This sliding part pushes two needle electrodes into soil and brings their signal back; 12 are needed a year. From the probe's pivot, with x along the push, it runs in a channel 14.4 mm wide and 2.4 mm deep that opens at x 17.1 and ends in a wall at x -178.5, where a side pocket 1.2 mm deep and 154 mm long on the +y side offers a forward stop, and it is driven through 150 mm by a pinion at x -22, y -12.3 (module 1, 12 teeth, 20°, profile shift 0.3, up to 48 N). The 0.8 mm needles are soldered on 5 mm apart, about y 1, and stand 48 mm ahead of the part with their points at x 31 when drawn in; a three-core ribbon joins at the tail, and hard ground pushes back with 8 N amid mud and water.

A plastic rack would need wires along its moving length. Circuit board can be rack and wiring in one, so I rout the teeth into the edge of a 2 mm FR4 strip and varnish it against the wet.

The strip is 14 mm wide and 161.5 mm long, with 0.2 mm of play on each side of the channel. At the pinion's stall, 48 N on a tooth 2.2 mm high and 2.2 mm wide at its root gives 48 × 2.2 / 1.6 = 66 MPa, well inside what FR4 bears.

Pushed out, about 116 mm stands free, and the ground's 8 N comes in at the needles' points, 48 mm farther on. As a column fixed at one end, the strip, 11.5 mm wide behind its teeth, buckles near π² × 20,000 × 7.6 / (4 × 116²) = 28 N, and the two steel needles near π² × 190,000 × 0.04 / (4 × 48²) = 8 N. One on the other they bear only about 1 / (1/28 + 1/8) = 6 N if the points skid on a stone, which misses the 8 N; once soil holds the points sideways, they bear about 18 N. A stone under one point alone leaves one needle, 4 N, to take the push, and with the strip that is 1 / (1/28 + 1/4) = 3.5 N, or about 12 N once soil holds the point. The needles conduct as soon as they touch wet ground, before it holds them. So the drive must keep the push under 3 N until they have conducted over 5 mm of travel, and draw them back if they stick before that.

A lug at the tail, 4 mm long and 1.2 mm proud, runs in the side pocket and stops the strip after 150 mm, so it never leaves its channel.

CAD program (CadQuery, mm):

```python
"""Probe board. A rack routed from circuit board, so that it carries its own tracks from the needles at its foot to the lead at its tail. The teeth point to -y."""

import math
import cadquery as cq

PROBE_STROKE = 150
PROBE_POINT = 31
NEEDLE_L = 48
NEEDLE_PITCH = 5
NEEDLE_ROOT = 7.5
NEEDLE_HOLE = 1.2
NEEDLE_SHIFT = 0.16
WINDOW_Y = 1
RACK_T, RACK_W, RACK_LUG, RACK_OVERRUN, RACK_ROOT_R, RACK_BACKLASH = 2, 14, (4, 1.2), 6.5, 0.5, 0.25
MODULE = 1
PRESSURE_ANGLE = 20
PINION_X = -22
RACK_FRONT = PROBE_POINT - NEEDLE_L
RACK_TAIL = PINION_X - RACK_OVERRUN - PROBE_STROKE
NEEDLE_YS = [WINDOW_Y + k * NEEDLE_PITCH / 2 for k in (-1, 1)]

pitch, angle, edge = math.pi * MODULE, math.radians(PRESSURE_ANGLE), RACK_W / 2
mouth = (pitch / 2 + RACK_BACKLASH) / 2 + MODULE * math.tan(angle)
neck = RACK_ROOT_R * math.cos(angle)
depth, lug = (mouth - neck) / math.tan(angle), RACK_TAIL + RACK_LUG[0]
gap = (
    cq.Workplane("XY")
    .moveTo(-neck, depth)
    .lineTo(-mouth, 0)
    .lineTo(mouth, 0)
    .lineTo(neck, depth)
    .threePointArc((0, depth + RACK_ROOT_R * (1 - math.sin(angle))), (-neck, depth))
    .close()
    .extrude(RACK_T)
)
strip = (
    cq.Workplane("XY")
    .moveTo(RACK_TAIL, -edge)
    .lineTo(RACK_FRONT, -edge)
    .lineTo(RACK_FRONT, edge)
    .lineTo(lug + 2 * RACK_ROOT_R, edge)
    .threePointArc((lug + RACK_ROOT_R, edge - RACK_ROOT_R), (lug, edge))  # the cutter runs out under the lug
    .lineTo(lug, edge + RACK_LUG[1])
    .lineTo(RACK_TAIL, edge + RACK_LUG[1])
    .close()
    .extrude(RACK_T)
    .edges("|Z and >X")
    .edges(">Y")
    .fillet(1)
)
probe = (
    strip
    .pushPoints([(PINION_X - k * pitch, -edge) for k in range(-1, math.ceil(PROBE_STROKE / pitch) + 2)])
    .eachpoint(lambda loc: gap.val().moved(loc), True, combine="cut")
    .pushPoints([(RACK_FRONT - NEEDLE_ROOT + NEEDLE_SHIFT, y) for y in NEEDLE_YS])
    .circle(NEEDLE_HOLE / 2)
    .cutThruAll()
)

result = probe
```
